We need 8,000 of these a year: the member that ties equipment rails to the bottom or top pan of an indoor cabinet. Datum: mid-length, with height from the pan's outer face and x outward from the plane where the rails lie.

The pan's sheet is 1.5 thick, with locating pegs 5 across and 0.8 high at x 10.5, y ±225. Its side ledge begins at x 20.4, at heights 38.5 to 40, and the bar must drop in past it for welding. Rails fasten with M6 screws from inside at height 47, every 25 mm from y -287.5 to 287.5. Each of two rails puts 1.2 kN on the bar, near y ±200.

At each end a post's ear, x 1.9 to 3.4, y ±295 to 354, up to height 60, slides down behind the bar. It has M6 threads at (±303, 47), (±333, 47) and (±303, 17). The nearer cross member starts at y 346, and the bar must fit either way round. The side panel's back is at x 26.4 and wants support.

The rail screws need a wall at x = 0, the pan needs a foot, and the panel needs an edge behind it. One channel does all three. It is 1.52 mm DC01, turret punched, folded twice, and coated with its pan.

The foot is 17 mm wide, so it passes the ledge at 20.4. The top flange is 25 mm, which stops 1.4 mm short of the panel. Taken as a beam between the inner ear screws, the bar sees 1.2 kN x 103 mm = 124 N·m. Its modulus is about 2,200 mm3, so the stress is near 56 MPa.

The 24 rail threads are drawn and tapped collars about 3 mm long, since the bare sheet is too thin for M6. From y ±293 outward the wall is cut free of both flanges. The ear can then slide in behind it, and the screws pull the wall across the 0.4 mm gap. Fingers of the top flange run on to ±336 and still back up the panel. The bar is 691 mm long, just clear of the cross members.

The part in FreeCAD (millimetres):

```python
"""Side bar. A channel on the pan's floor, with a row of threads for the rails."""

import FreeCAD as App
import Part
from FreeCAD import Vector

SHEET = 1.52
BEND_R = 1.6
RELIEF = 3.9
M6 = 6
M6_CLEAR = 6.6
COLLAR_H = 1.6
FIT = 0.5  # room between welded or folded parts
PEG_D = 5
PEG_IN = 10.5
PEG_Y = 225
BAR_H = 60
BAR_ROW = 47
ROW_PITCH = 25
ROW_HOLES = 24
POST_Y = 378
POST_SIDE = 43
POST_STEP = 20
SIDE_BAR_W, REAR_BAR_W = 25, 12
SIDE_BAR_FOOT = 17
REAR_Y = POST_Y - POST_STEP - REAR_BAR_W
EAR_SCREWS = ((303, BAR_ROW), (333, BAR_ROW), (303, 17))
EAR_Y = 295
BOTH = (-1, 1)


def block(xs, ys, zs):
    """A box between two values of x, of y and of z."""
    low = Vector(*[min(v) for v in (xs, ys, zs)])
    size = [abs(b - a) for a, b in (xs, ys, zs)]
    return Part.makeBox(*size, low)


def row(count, pitch):
    return [(k - (count - 1) / 2) * pitch for k in range(count)]


def long_edges(shape, x):
    """The edges along the bar at a given x."""
    centres = [(e, e.CenterOfMass) for e in shape.Edges]
    return [e for e, c in centres if abs(c.x - x) < 0.01 and abs(c.y) < 0.01]


top, foot, half = (BAR_H - RELIEF, BAR_H), (0, SHEET + RELIEF), REAR_Y - FIT

# Heights count from the pan's underside; the wall at x = 0 faces into the cabinet.
profile = [
    (SIDE_BAR_W, BAR_H),
    (0, BAR_H),
    (0, SHEET),
    (SIDE_BAR_FOOT, SHEET),
    (SIDE_BAR_FOOT, 2 * SHEET),
    (SHEET, 2 * SHEET),
    (SHEET, BAR_H - SHEET),
    (SIDE_BAR_W, BAR_H - SHEET),
]
outline = Part.makePolygon([Vector(x, -half, z) for x, z in profile + profile[:1]])
side_bar = Part.Face(outline).extrude(Vector(0, 2 * half, 0))
side_bar = side_bar.makeFillet(BEND_R, long_edges(side_bar, SHEET))
side_bar = side_bar.makeFillet(BEND_R + SHEET, long_edges(side_bar, 0))

for s in BOTH:  # the wall's ends are free, and spring to the posts' ears; the fingers back up the panel
    end = (s * (EAR_Y - 2), s * half)
    side_bar = (
        side_bar.cut(block((0, 8), end, top))
        .cut(block((0, SIDE_BAR_FOOT), end, foot))
        .cut(block((0, SIDE_BAR_W), (s * (POST_Y - POST_SIDE + 1), s * half), top))
    )

ear_holes = [
    Part.makeCylinder(M6_CLEAR / 2, SHEET, Vector(0, s * y, z), Vector(1, 0, 0))
    for s in BOTH
    for y, z in EAR_SCREWS
]
peg_holes = [
    Part.makeCylinder(PEG_D / 2 + 0.1, SHEET, Vector(PEG_IN, s * PEG_Y, SHEET)) for s in BOTH
]
side_bar = side_bar.cut(ear_holes + peg_holes)

# drawn and tapped collars
points = [Vector(0, y, BAR_ROW) for y in row(ROW_HOLES, ROW_PITCH)]
collars = [
    Part.makeCylinder((M6 + SHEET) / 2, SHEET + COLLAR_H, p, Vector(1, 0, 0)) for p in points
]
threads = [Part.makeCylinder(M6 / 2, SHEET + COLLAR_H, p, Vector(1, 0, 0)) for p in points]

result = side_bar.multiFuse(collars).removeSplitter().cut(threads).removeSplitter()
Part.show(result)
```
